- One IEC 60320 C19 outlet for a rack power strip, 230 V and 16 A, insulating its live contacts from a steel cover.
- All positions in mm from the outlet's centre and the cover's front face.
- The 1.2 sheet has a window 40.2 wide that ends at y = 15.5. Below, it runs on into the window of another outlet body, whose flange ends at y = −18.
- Contacts: line and neutral at (±6.5, 4), earth at (0, −4). Each is 8 wide (x), 5.6 across and 18.6 tall, on a plane 21.2 behind the cover's face.
- A shell closes that plane; 2.9 tapping screws pass through it at (±11.3, −6.2) and reach 7.2 further.
- Locking plugs carry a barb at each side, up to 7.5 wide. The ledge must be 1.2 deep and 2 in from the outlet's face; the pull is 100 N.
- Needed: 60,000 a year.

PBT-GF30 V0, injection-moulded, suits a part that touches live contacts and needs fine pockets.

The flange is 42 × 36 mm and 2 mm thick. It laps the window by 0.9 mm at each side and 2.8 mm at the top, and sits 0.3 mm above the outlet's centre to leave a gap to the flange below.

The plug's shroud enters a groove of 34.4 × 26.4 mm round a 28 × 20 mm boss. The groove is 21.2 mm deep and its outer wall 2 mm thick. Blade slots of 7 × 2.8 mm narrow inward and guide the 6 × 2 mm blades.

Pockets of 8.6 × 6.4 mm take the contacts with 0.3 mm or more of play at the back. The two screw pilots are in the boss itself, so no lugs stand outside the window. Cores beside them thin the rest of the boss.

Barb pockets are drawn from the back and end under the flange. Each ledge is 8 × 1.3 mm. On the 7.5 × 1.2 mm that a barb covers, half the 100 N makes 5.6 MPa.

The model, in CadQuery:

```python
"""C19 outlet. The origin is on the cover's front face, 70.5 below the outlet's centre; y points up and z toward the user."""

from math import radians, tan
import cadquery as cq

SHEET = 1.2
PROUD, DRAFT, FIT = 2, 0.5, 0.3
C19_Y = 70.5
C19_FLANGE_W = 42
C19_FLANGE_H = 36
C19_BOSS, C19_GROOVE = (28, 20, 3.5), (34.4, 26.4, 3)  # IEC 60320 C19: width, height, radius
C19_PINS, C19_OFFSET, C19_SLOT = 13, 8, (7, 2.8)  # IEC 60320 C20 blades, 6 x 2
LEAD_IN = 0.4
C13_WALL, C19_WALL, FLOOR = 1.1, 2, 2  # round the barb pockets, round the groove and behind it; the floor feeds the boss in the mould
C19_POCKET = (8.6, 6.4)
POCKET_R = 0.5
ROOF_R = 0.75  # half a boss's wall, where its pockets and cores meet the front wall
LATCH_W, LATCH_DEPTH, LATCH_OVER = 8, 1.5, 0.2  # two pockets under each outlet's rim take a locking cord's barbs
SHUT_OFF = 3  # degrees that a latch pocket leans where it opens into the groove
C19_CORE, C19_CORNER_CORE = (2, 6.4), [(5.5, -8.5), (8.4, -8.5), (8.4, -3.4), (12.4, -3.4), (12.4, -0.7), (5.5, -0.7)]
POST_H = 20  # from the sheet's back to the plane that the contacts stand on
BANK_BACK = -(SHEET + POST_H)
LATCH_FLARE = -BANK_BACK * tan(radians(SHUT_OFF))
C19_SCREWS = [(side * 11.3, C19_Y - 6.2) for side in (-1, 1)]
PILOT = 2.4
C19_BLADES = [(0, C19_Y - C19_OFFSET / 2)] + [(side * C19_PINS / 2, C19_Y + C19_OFFSET / 2) for side in (-1, 1)]


def drafted(sketch, wide_z, narrow_z, taper=DRAFT):
    """Extrudes a sketch from one level to another, narrowing by the draft."""
    return cq.Workplane("XY", origin=(0, 0, wide_z)).placeSketch(sketch).extrude(narrow_z - wide_z, taper=taper)


def rectangles(places, width, height, radius=0):
    shapes = cq.Sketch().push(places).rect(width, height).reset()
    return shapes.vertices().fillet(radius).reset() if radius else shapes


def c19_outline(size, grow=0):
    return rectangles([(0, C19_Y)], size[0] + 2 * grow, size[1] + 2 * grow, size[2] + grow)


def latch_outlines(grow, deeper):
    inside, outside = LATCH_OVER + grow, LATCH_DEPTH + deeper
    x = C19_GROOVE[0] / 2 + (outside - inside) / 2
    return rectangles([(-x, C19_Y), (x, C19_Y)], inside + outside, LATCH_W + 2 * grow)


def latch_pockets():
    """They run from the back, beside the groove, up to the flange, which is the shoulder for the barb; all sides but the outer one lean."""
    leaning = drafted(latch_outlines(LATCH_FLARE, LATCH_FLARE), BANK_BACK, 0, taper=SHUT_OFF)
    return leaning.intersect(drafted(latch_outlines(2 * LATCH_FLARE, 0), BANK_BACK, 0))


def roofed(sketch):
    """Hollows from the back up to the front wall, which they meet with a radius."""
    return drafted(sketch, BANK_BACK, 0).faces(">Z").edges().fillet(ROOF_R)


def square_pockets(places, size):
    """Their upright corners are tighter than the roof's, and clear a contact's edges."""
    return roofed(rectangles(places, *size)).intersect(drafted(rectangles(places, *size, POCKET_R), BANK_BACK, 0))


def corner_cores():
    corners = [(x, C19_Y + y) for x, y in C19_CORNER_CORE]
    core = cq.Sketch().polygon([*corners, corners[0]]).vertices().fillet(1).reset()
    return roofed(core).mirror("YZ", union=True)


floor = BANK_BACK + FLOOR

# the flange, with cups behind it
outlet = (
    cq.Workplane("XY")
    .placeSketch(rectangles([(0, C19_Y + FIT)], C19_FLANGE_W, C19_FLANGE_H, 1.5))
    .extrude(PROUD)
    .faces(">Z").edges().chamfer(LEAD_IN)
    .union(drafted(c19_outline(C19_GROOVE, C19_WALL), 0, BANK_BACK))
    .union(drafted(latch_outlines(LATCH_FLARE + C13_WALL, C13_WALL), 0, BANK_BACK))
)

# the groove for the plug's shroud, and the boss in it
outlet = (
    outlet
    .cut(drafted(c19_outline(C19_GROOVE), PROUD, floor))
    .cut(drafted(c19_outline(C19_GROOVE, LEAD_IN), PROUD, PROUD - 2 * LEAD_IN, taper=45))
    .union(drafted(c19_outline(C19_BOSS), floor, PROUD))
)

# blade slots, pilot holes, pockets for contacts and latches, cores
outlet = (
    outlet
    .cut(drafted(rectangles(C19_BLADES, *C19_SLOT), PROUD, 0, taper=7))
    .cut(drafted(cq.Sketch().push(C19_SCREWS).circle(PILOT / 2).reset(), BANK_BACK, 0))
    .cut(square_pockets(C19_BLADES, C19_POCKET))
    .cut(latch_pockets())
    .cut(square_pockets([(0, C19_Y + C19_OFFSET / 2)], C19_CORE))
    .cut(corner_cores())
)

result = outlet
```
